- Closes the outer corner of a robot's cast shoulder elbow and comes off to reach a circuit board.
- The elbow's legs are 126 round and meet at 90°. The corner is cut flat, square to the bisector, 38 from where the axes cross; this cut is the datum.
- Two M3 threads in the cut, at ±43 on the line square to both axes.
- A flat rubber gasket, 0.4 thick when squeezed, lies between.
- The board's rim stands 4 out of the cut, with leads beside it.
- The outside should carry on the elbow's surface without a step and is painted with it.
- No load but knocks. The metal gets to about 57 °C.
- One a robot, so 50 a year.

This is a doubly curved shell that carries nothing, wanted fifty times a year. No mould pays for that, so it is printed in ABS, which stands 57 °C. The flat seam is its natural bed on the printer. Filling and painting hide the layers.

The outside follows the elbow's own surface and rises about 32 over the cut at the corner. With a 2.5 mm wall, some 29 mm stays free inside, ample for the board's rim and its leads.

A curved shell would end at the seam in a sharp edge. The last 0.8 mm therefore runs straight, which blunts the rim and gives the gasket a clean face. It also sets the rim up to 1.2 mm back from the metal's edge, so a groove some 0.9 mm deep shows along the seam; the surfaces on both sides of it are flush.

Round each screw the shell is left solid. The heads sit in 6.2 bores on 2.6 mm of plastic, sunk below the surface, so a straight driver reaches them and nothing sticks out.

The model, in build123d:

```python
"""Shoulder cap."""

import functools
import math
from collections import namedtuple
from build123d import *

GAP = 0.5
GASKET_GAP = 0.4
BIG_R = 63
Elbow = namedtuple("Elbow", "radius mouth socket throat cut")  # mouth and socket from where the axes meet; cut: plane of the corner cap
SHOULDER_ELBOW = Elbow(BIG_R, 105, 91.5, 14, 38)
ELBOW_FULLNESS, CAP_WALL, CAP_LAND = 7, 2.5, 0.8
CLEAR = {2.5: 2.9, 3: 3.4, 4: 4.5, 5: 5.5, 6: 6.6, 8: 9}
HEAD = {2.5: 4.5, 3: 5.5, 4: 7, 5: 8.5, 6: 10, 8: 13}
UP = (0, 0, 1)
LOW = (Align.CENTER, Align.CENTER, Align.MIN)
ADD, CUT = Mode.ADD, Mode.SUBTRACT


def polar(r, angle):
    return r * math.cos(math.radians(angle)), r * math.sin(math.radians(angle))


def corners_of(a, b, at=(0, 0)):
    return [(at[0] + s * a / 2, at[1] + t * b / 2) for s, t in ((1, 1), (-1, 1), (-1, -1), (1, -1))]


def rounds(d, z0, z1, at=((0, 0),), mode=ADD):
    with Locations(*[(x, y, min(z0, z1)) for x, y in at]):
        Cylinder(d / 2, abs(z1 - z0), align=LOW, mode=mode)


def outline(points, plane=Plane.XY, radius=0):
    with BuildSketch(plane) as sketch:
        Polygon(*points, align=None)
        if radius:
            fillet(sketch.vertices(), radius)
    return sketch.sketch


def raised(sketch, z0, z1, mode=ADD):
    extrude(Pos(0, 0, z0) * sketch, z1 - z0, dir=UP, mode=mode)


def rounded_rectangle(a, b, radius, at=(0, 0)):
    return outline(corners_of(a, b, at), radius=radius)


def frame(origin, x_dir, z_dir):
    return Location(Plane(origin, x_dir, z_dir))


def oval(a, b):
    """An ellipse in four quarters, which keep a loft from twisting."""
    step = math.radians(15)
    point, way = lambda k: (a * math.cos(k * step), b * math.sin(k * step)), lambda k: (-a * step * math.sin(k * step), b * step * math.cos(k * step), 0)
    return Wire([Edge.make_spline([point(q + k) for k in range(7)], [way(q), way(q + 6)], parameters=list(range(7)), scale=False) for q in (0, 6, 12, 18)])


@functools.cache
def elbow_body(e, wall=0, past=0):
    """Lofted through ellipses that fan round the throat, so that the outer corner is full. wall gives the room inside; past lengthens both legs."""
    pivot, side, sections = e.radius + e.throat, 2 * e.radius + e.throat - wall, []
    for k in range(17):
        c, s = polar(1, 90 * k / 16)
        near, far = e.throat + wall, side / (abs(c) ** ELBOW_FULLNESS + s ** ELBOW_FULLNESS) ** (1 / ELBOW_FULLNESS)
        middle = (near + far) / 2
        sections.append(Plane((pivot - middle * c, 0, pivot - middle * s), (-c, 0, -s), (s, 0, -c)) * oval((far - near) / 2, e.radius - wall))
    bend = Solid.make_loft(sections)
    ends = bend.faces().filter_by(GeomType.PLANE).sort_by(Axis.X)
    return bend.fuse(Solid.extrude(ends[0], (0, 0, e.mouth + past - pivot)), Solid.extrude(ends[-1], (e.socket + past - pivot, 0, 0)))


def elbow_frames(e):
    """The frames at the elbow's two open ends, and that of the cap, whose z = 0 is the cut and whose z points out of the corner."""
    k = e.cut / math.sqrt(2)
    return Pos(0, 0, e.mouth), frame((e.socket + GAP, 0, 0), UP, (-1, 0, 0)), frame((-k, 0, -k), (1, 0, -1), (-1, 0, -1))


def cap_points(e):
    return [(0, s * round(0.69 * e.radius)) for s in (1, -1)]


@functools.cache
def make_corner_cap(e):
    """The outer corner of an elbow; it comes off to reach the board's plugs."""
    into_cap = elbow_frames(e)[2].inverse()
    with BuildPart() as room:
        add(into_cap * elbow_body(e, CAP_WALL, 1))
        for x, y in cap_points(e):
            raised(rounded_rectangle(10, 30, 4.9, (x, y + math.copysign(10, y))), -1, 40, CUT)
    with BuildPart() as part:
        add(into_cap * elbow_body(e))
        split(bisect_by=Plane.XY.offset(GASKET_GAP + CAP_LAND), keep=Keep.TOP)
        extrude(part.faces().filter_by(GeomType.PLANE).sort_by(Axis.Z)[0], CAP_LAND)  # blunts the rim
        add(room.part, mode=CUT)
        rounds(CLEAR[3], 0, 40, cap_points(e), CUT)
        rounds(HEAD[3] + 0.7, 3, 40, cap_points(e), CUT)
    return part.part


result = make_corner_cap(SHOULDER_ELBOW)
```
